- Carries an 8.2 g solar panel holder above a toy car and lets a child set its angle. 200,000 a year.
- Datum: lower hinge axis. The upper axis is parallel, 28 mm above.
- The car stands 7.6° nose down. The upright post is square to the car's frame, so it leans 7.6° forward of plumb, and a level panel is turned 7.6° back on it.
- Each hinge has two springy lugs, with pads 5.3 mm apart. Each lug carries a 2.6 mm pin with flats 1.8 mm apart, leaning 40°: forward of the upright post's line at the bottom, rearward of plumb at the top with the panel level. The pins' ends leave a 1.8 mm gap, 0.4 mm off centre: to the car's right at the bottom, to its left at the top.
- The post goes on lying 90° forward, without tools, and must stay locked from upright to 52° forward.
- Backward stops: a surface 3.45 mm below the lower axis when upright; at the top, a pocket in the holder, 5.6 mm wide and 6.3 mm deep behind the axis, its roof 4.1 mm above it with the panel level.
- Weight puts 2.5 mN m on the lower hinge; friction must hold it.

ABS, moulded in one piece and parted through the middle of both eyes. The ends are alike, so a child can fit either one as the foot.

- Each eye is a barrel, 5 mm across and 5.6 mm wide. The pads are 0.3 mm closer together than that, and their squeeze is the hinge's friction.
- The bore is 2.8 mm with a 1.9 mm mouth. The mouth lines up with the pins' flats only when the post lies forward, or when the holder is turned 90° forward on it; raising either locks its eye.
- A 1.4 mm web between the pins closes the open eye into a ring. It sits 0.4 mm off centre like the gap, so the post can't be fitted back to front.
- A heel, 5 mm wide, reaches back from each eye with a tip of 0.8 mm radius. It meets the lower surface when the post is upright, and the pocket's roof when the panel is level.
- The shank is 3.2 × 4 mm.

CAD program (FreeCAD, mm):

```python
"""Post."""

import math
import FreeCAD as App
import Part
from FreeCAD import Vector

LEAD_IN = 0.3
POD_R = 10.3
BAND_T = 2
BAND_PLAY = 0.05
BAND_TOP = POD_R + BAND_PLAY + BAND_T
FOOT_Z = 15.8
LUG_R = 3.5
POST_L, POST_X, POST_Y, POST_EDGE = 28, 3.2, 4, 0.6
BARREL_D, BARREL_W = 5, 5.6
HINGE_D = 2.6
HINGE_PLAY = 0.2
MOUTH_W, MOUTH_ANGLE = 1.9, 40  # the eye opens forward, so that the heel's thick side wraps the pins where the stop loads them
WEB_T, WEB_Y = 1.4, 0.4  # a web between the pins closes the eye to a ring; it is off centre, so the post fits only with its heels to the rear
HEEL_L, HEEL_R, HEEL_W = 5.7, 0.8, 5  # stop heel: to the centre of its tip
CHIN = 3.2  # under the axis: the heel stays so deep up to the pins
HEEL_ANGLE = math.degrees(math.asin((FOOT_Z - BAND_TOP - HEEL_R) / HEEL_L))  # it meets the lower stop surface when the post is upright


def polar(radius, degrees):
    return Vector(radius * math.cos(math.radians(degrees)), 0, radius * math.sin(math.radians(degrees)))


def eye():
    """The post's lower eye: a barrel with a stop heel, and a keyhole on each side of its web."""
    under, over = 90 - HEEL_ANGLE, math.degrees(math.acos((LUG_R - HEEL_R) / HEEL_L))
    lip = -90 - math.degrees(math.acos((BARREL_D / 2 - LEAD_IN / 3) / CHIN))
    shank = math.degrees(math.acos((POST_X / 2 - POST_EDGE) / LUG_R))
    tip = polar(HEEL_L, -HEEL_ANGLE)

    radius = (HINGE_D + HINGE_PLAY) / 2
    half = MOUTH_W / 2
    neck = math.sqrt(radius**2 - half**2)  # where the mouth meets the bore
    mouth = Part.makePolygon([
        Vector(-neck, half, 0),
        Vector(-CHIN, half, 0),
        Vector(-CHIN, -half - 2 * LEAD_IN, 0),
        Vector(2 * LEAD_IN - BARREL_D / 2, -half, 0),
        Vector(-neck, -half, 0),
    ])
    bore = Part.Arc(Vector(-neck, -half, 0), Vector(radius, 0, 0), Vector(-neck, half, 0)).toShape()
    keyhole = Part.Face(Part.Wire(mouth.Edges + [bore]))
    keyhole.rotate(Vector(0, 0, 0), Vector(0, 0, 1), MOUTH_ANGLE)
    keyhole.rotate(Vector(0, 0, 0), Vector(1, 0, 0), 90)

    # the heel's back follows the lug's outline up to the shank
    ends = [tip + polar(HEEL_R, angle - HEEL_ANGLE) for angle in (-under, 0, over)]
    start = over - HEEL_ANGLE
    outline = [
        Part.Arc(*ends).toShape(),
        Part.LineSegment(ends[-1], polar(LUG_R, start)).toShape(),
        Part.Arc(polar(LUG_R, start), polar(LUG_R, (start + shank) / 2), polar(LUG_R, shank)).toShape(),
    ]
    outline += Part.makePolygon([
        polar(LUG_R, shank),
        Vector(0, 0, 0),
        polar(BARREL_D / 2 - LEAD_IN / 3, lip),
        Vector(0, 0, -CHIN),
        ends[0],
    ]).Edges
    heel = Part.Face(Part.Wire(outline)).translated(Vector(0, -HEEL_W / 2, 0)).extrude(Vector(0, HEEL_W, 0))
    barrel = Part.makeCylinder(BARREL_D / 2, BARREL_W, Vector(0, -BARREL_W / 2, 0), Vector(0, 1, 0))
    part = heel.fuse(barrel).removeSplitter()

    for side in (-1, 1):
        y = WEB_Y + side * WEB_T / 2
        room = keyhole.translated(Vector(0, y, 0)).extrude(Vector(0, side * BARREL_W, 0))
        room = room.makeFillet(HINGE_PLAY, [e for e in room.Edges if abs(e.CenterOfMass.y - y) < 1e-4])
        part = part.cut(room)
    return part.removeSplitter()


def make_post():
    """Both ends are alike: either may be the foot."""
    clear = (HINGE_D + HINGE_PLAY) / 2 + LEAD_IN / 3
    length = POST_L - 2 * clear
    post = Part.makeBox(POST_X, POST_Y, length, Vector(-POST_X / 2, -POST_Y / 2, clear))
    post = post.makeFillet(POST_EDGE, [e for e in post.Edges if abs(e.Length - length) < 1e-4])
    foot = eye()
    head = foot.rotated(Vector(0, 0, 0), Vector(1, 0, 0), 180).translated(Vector(0, 0, POST_L))
    return post.fuse(foot).fuse(head).removeSplitter()


result = make_post()
Part.show(result)
```
